An air bladder pushes six of these beams outward inside a pipe tool. Heights run outward from the face it presses, stations from the middle. It gives 6.3 kN over the central 340 mm.

The beam hands that force to two cross-pieces at 290 mm, 12 mm thick, with 78 mm bodies. Their 136 mm wings reach from 44 to 56 mm high, and M5 screws enter their sides at 37 mm. At 228 mm, guide blocks are screwed underneath with two M5, 40 mm apart, and a 10 mm pin passes through; its 16 mm head stops the beam. The beam may pitch. Just past the pin, at about 250 mm, a 6 mm cable leaves the beam downward and to one side. Two 8 mm ribs, 27.5 mm off centre, take flush M4 screws from below at 87.5 mm. A strap anchor needs two M4 on one side, 42 mm high, at 0 and -25 mm. It works in water; 36 a year.

This is a beam on two supports 580 mm apart, so I fold a hat section from 3 mm sheet: 84 mm web, 56 mm high, 116 mm across the brims. The 78 mm between the walls fits the cross-pieces. 5052-H32 takes the 3 mm bends without cracking, and hard anodising suits the water.

At the 30 mm portholes nearest the middle the moment is about 610 N·m. With 35.5 mm to the brim and 279,000 mm4, that gives 77 MPa, against a yield of about 190. The portholes save weight and let water through.

The web stops at 244 mm, which lets the cable out. The walls run on to 300 mm as ears, cut down to 44 mm high, so the cross-pieces' wings rest on their edges and need no screws in shear. The pin holes are slots, 11.5 mm wide and 2 mm longer, so that a pitching beam doesn't bind but the pin's head still catches. The ribs' holes are countersunk, which keeps the bladder's face smooth.

CAD program (build123d, mm):

```python
"""Carrier."""

from build123d import *

SHEET, BEND_R = 2, 2
CLEARANCE = {3: 3.4, 4: 4.5, 5: 5.5, 6: 6.6, 8: 8.4}
APOTHEM = 165
STUD_X = 290
BLADDER_D = 214
SUPPORT_X = 240
RIM_L = 24
WEB_R = BLADDER_D / 2
CARRIER_L, CARRIER_W, CARRIER_T, CARRIER_BEND_R, CARRIER_BRIM_W, WEB_L = 600, 84, 3, 3, 116, 488
CARRIER_H = APOTHEM - SHEET - WEB_R
EAR_ROOT_Z, EAR_TIP_Z = 10, 22
PORTHOLE_D, PORTHOLE_Z, PORTHOLE_XS = 30, 28, (-200, -155, -110, -65, 65, 110, 155, 200)
SADDLE_T = 12
SADDLE_WING = 12
SADDLE_H = 26
SADDLE_PLAY = 0.5
SADDLE_SCREW_Z = -(SADDLE_WING + SADDLE_H) / 2
GUIDE_X = SUPPORT_X - RIM_L / 2
GUIDE_D = 10
GUIDE_BORE = GUIDE_D + 0.5
GUIDE_SLOT = 2
BLOCK_SCREW_Y = 20
ANCHOR_R = 149
ANCHOR_SCREW_XS = (-25, 0)
ROW_PITCH = 25
ROWS = 8
ROW_XS = [(row - (ROWS - 1) / 2) * ROW_PITCH for row in range(ROWS)]
ROCKER_Y = 27.5
RIB_SINK_D = 9


def folded(plane, line, thickness=SHEET, radius=BEND_R, gap=0):
    """The section of a folded sheet that lies to the right of line, gap away from it."""
    corners = [Vector(p) for p in line]
    ways = [(b - a).normalized() for a, b in zip(corners, corners[1:])]
    rights = [Vector(way.Y, -way.X) for way in (ways[0], *ways, ways[-1])]
    points, back = ([p + (a + b) * (depth / (1 + a.dot(b))) for p, a, b in zip(corners, rights, rights[1:])] for depth in (gap, gap + thickness))
    outside = [a.cross(b).Z < 0 for a, b in zip(ways, ways[1:])]
    with BuildSketch(plane) as section:
        with BuildLine():
            FilletPolyline(*points, radius=[radius + thickness * out for out in outside])
            FilletPolyline(*back, radius=[radius + thickness * (not out) for out in outside])
            Line(points[0], back[0])
            Line(points[-1], back[-1])
        make_face()
    return section.sketch


BLOCK_SCREWS = [(0, y * BLOCK_SCREW_Y) for y in (1, -1)]
RIB_SCREWS = [(x, 0) for x in (ROW_XS[0], ROW_XS[-1])]
ANCHOR_HOLES = [(x, ANCHOR_R - WEB_R) for x in ANCHOR_SCREW_XS]
ROCKER_SPOTS = [(0, y * ROCKER_Y) for y in (1, -1)]


def web_holes_sketch():
    with BuildSketch() as holes:
        with GridLocations(2 * GUIDE_X + GUIDE_SLOT, 0, 2, 1):
            SlotCenterToCenter(GUIDE_SLOT, GUIDE_BORE + 1)
        with GridLocations(2 * GUIDE_X, 0, 2, 1):
            with Locations(*BLOCK_SCREWS):
                Circle(CLEARANCE[5] / 2)
    return holes.sketch


def wall_cuts_sketch(plane=Plane.XY):
    """What is cut from a carrier's wall besides its ears and its saddles' notches; y is the height over the web."""
    with BuildSketch(plane) as cuts:
        with Locations(*[(x, PORTHOLE_Z) for x in PORTHOLE_XS]):
            Circle(PORTHOLE_D / 2)
        with Locations(*ANCHOR_HOLES):
            Circle(CLEARANCE[4] / 2)
        with Locations(*[(end * STUD_X, CARRIER_H + SADDLE_SCREW_Z) for end in (1, -1)]):
            Circle(CLEARANCE[5] / 2)
    return cuts.sketch


BRIM_L = 2 * (STUD_X - SADDLE_PLAY) - SADDLE_T


def wall_corners():
    """Half of the outline of a carrier's wall, from the web to the brim."""
    return [(WEB_L / 2, 0), (WEB_L / 2, EAR_ROOT_Z), (CARRIER_L / 2, EAR_TIP_Z), (CARRIER_L / 2, CARRIER_H - SADDLE_WING), (BRIM_L / 2, CARRIER_H - SADDLE_WING), (BRIM_L / 2, CARRIER_H)]


RIB_SEATS = [Pos(x, y) * Rot(180, 0, 0) for _, y in ROCKER_SPOTS for x, _ in RIB_SCREWS]

brim, wall, under = CARRIER_BRIM_W / 2, CARRIER_W / 2, CARRIER_H - CARRIER_T
with BuildPart() as carrier:
    extrude(folded(Plane.YZ, [(brim, under), (wall, under), (wall, 0), (-wall, 0), (-wall, under), (-brim, under)], CARRIER_T, CARRIER_BEND_R), CARRIER_L / 2, both=True)
    with BuildSketch(Plane.XZ):
        Polygon(*wall_corners(), *[(-x, z) for x, z in reversed(wall_corners())], align=None)
    extrude(amount=CARRIER_BRIM_W, both=True, mode=Mode.INTERSECT)
    extrude(wall_cuts_sketch(Plane.XZ), wall, both=True, mode=Mode.SUBTRACT)
    extrude(web_holes_sketch(), CARRIER_T, mode=Mode.SUBTRACT)
    with Locations(*RIB_SEATS):
        CounterSinkHole(CLEARANCE[4] / 2, RIB_SINK_D / 2, 2 * CARRIER_T, 90)

result = carrier.part
```
